Under the steel chassis plate of a small robot hangs its battery: 5.5 kg, 136 mm wide, 360 long, 58 high, its edges rounded to 3 mm. This part carries it. Heights are from the plate's underside, the rest from the middle of the wheel axle.
1. The pack's underside lies 62 mm down and its middle 17 mm back. Felt fills the 4 mm above it.
2. The pack slides out backward, over a cover rim 63 mm down. Another piece closes the back.
3. The plate has M4 threads 88 mm to each side, 55 mm ahead and 55 mm behind.
4. Motor cables come down through the plate 88 mm to each side, level with the axle, and must stay free.
5. Wheel forks begin 105 mm out on each side; their bolts, 65 and 95 mm ahead and 37 mm down, reach in to 92. Near both ends of the pack, castor wheels swing in to 75. A floor cover lies 75 mm down.
6. Sills give shocks of 3 g.
7. 200 a year.

A channel open at the back lets the pack slide out, and 2 mm DC01 sheet, laser-cut and bent, makes it without a tool. It is 137 mm wide inside, 0.5 mm more than the pack on each side.

Flanges along the whole length would lie across the motor cables. So the channel hangs on four hangers, each 40 mm wide, at the threads. Between them the sides are cut down to an 18 mm lip, which is enough to guide the pack. A second lip at the front stops it.

The pack's middle lies nearer the rear hangers. With the tray's own 1.2 kg taken at the same place, each of these carries (5.5 + 1.2) × 9.81 × 3 × 72 / 110 / 2 = 65 N in a 3 g shock. The screw sits 18.5 mm from the leg's middle, so the bend carries 1.2 N m. A section of 40 × 2 mm then sees 45 MPa, far below the steel's yield.

The flanges end 96 mm out, 9 mm short of the forks. The fork bolts reach 4 mm further in than that, under the front flanges, so the tray is screwed on before the forks.

The part in CadQuery (millimetres):

```python
"""Battery tray. A channel on four hangers, open at the back; the pack is pushed against its front lip.
The origin lies on the ground under the middle of the wheel axle: the plate's underside is at z = 100, and y points ahead."""

import cadquery as cq

BASE = dict(side=225, front=245, back=240, r_front=95, r_back=105, bow_front=1800, bow_back=1200, draft=0)
BASE_Z0 = 38
DOCK_T = 14
CASTOR_H = 100
RETURN_SPRING = dict(wire=0.7, outer=9, active_coils=6, free_length=24, fitted_length=17)
APRON_T = 7
DOCK_BLOCK_Y = DOCK_T + RETURN_SPRING["fitted_length"] - BASE["back"]
BATTERY = (136, 360, 58)
BATTERY_TRAY_T, BATTERY_LIP, BATTERY_PLAY, HANGER_X, HANGER_Y, HANGER_W = 2, 18, 0.5, 88, 55, 40
STRAP_T = 3
PAD_GAP = 2
STRAP_Y = DOCK_BLOCK_Y + APRON_T + STRAP_T  # its front face
CLEAR = {3: 3.4, 4: 4.5, 5: 5.5, 6: 6.6, 8: 9}  # clearance holes; tapped holes are drawn at the thread's size

BATTERY_Y = STRAP_Y + PAD_GAP + BATTERY[1] / 2

t, low, front = BATTERY_TRAY_T, BASE_Z0, BATTERY_Y + BATTERY[1] / 2
leg, foot, lip = BATTERY[0] / 2 + BATTERY_PLAY, HANGER_X + 8, low + BATTERY_LIP


def at_bend(edge):
    return abs(edge.Center().x) < foot - 1


def inside_bend(edge):
    return low - t / 2 < edge.Center().z < CASTOR_H - t / 2


# bent sheet with an inside radius of one thickness
channel = (
    cq.Workplane("XZ", origin=(0, BATTERY_Y, 0))
    .polyline([
        (-foot, CASTOR_H), (-leg, CASTOR_H), (-leg, low), (leg, low), (leg, CASTOR_H), (foot, CASTOR_H),
        (foot, CASTOR_H - t), (leg + t, CASTOR_H - t), (leg + t, low - t),
        (-leg - t, low - t), (-leg - t, CASTOR_H - t), (-foot, CASTOR_H - t),
    ])
    .close()
    .extrude((BATTERY[1] - 12) / 2, both=True)
    .edges("|Y").filter(lambda e: at_bend(e) and inside_bend(e)).fillet(t)
    .edges("|Y").filter(lambda e: at_bend(e) and not inside_bend(e)).fillet(2 * t)
)

# between the hangers the sides are cut down to a lip
hangers = (
    cq.Workplane("XY", origin=(0, 0, lip))
    .pushPoints([(0, -HANGER_Y), (0, HANGER_Y)])
    .rect(2 * foot, HANGER_W)
    .extrude(BATTERY[2])
)
gaps = (
    cq.Workplane("XY", origin=(0, 0, lip))
    .rect(2 * foot, 2 * BATTERY[1])
    .extrude(BATTERY[2])
    .cut(hangers)
)

front_lip = (
    cq.Workplane("YZ")
    .polyline([
        (front - 10, low), (front, low), (front, lip),
        (front + t, lip), (front + t, low - t), (front - 10, low - t),
    ])
    .close()
    .extrude((BATTERY[0] - 30) / 2, both=True)
    .edges(cq.selectors.NearestToPointSelector((0, front, low))).fillet(t)
    .edges(cq.selectors.NearestToPointSelector((0, front + t, low - t))).fillet(2 * t)
)

screw_holes = (
    cq.Workplane("XY", origin=(0, 0, CASTOR_H - t - 1))
    .rarray(2 * HANGER_X, 2 * HANGER_Y, 2, 2)
    .circle(CLEAR[4] / 2)
    .extrude(t + 2)
)

tray = channel.cut(gaps).union(front_lip).cut(screw_holes)

result = tray
```
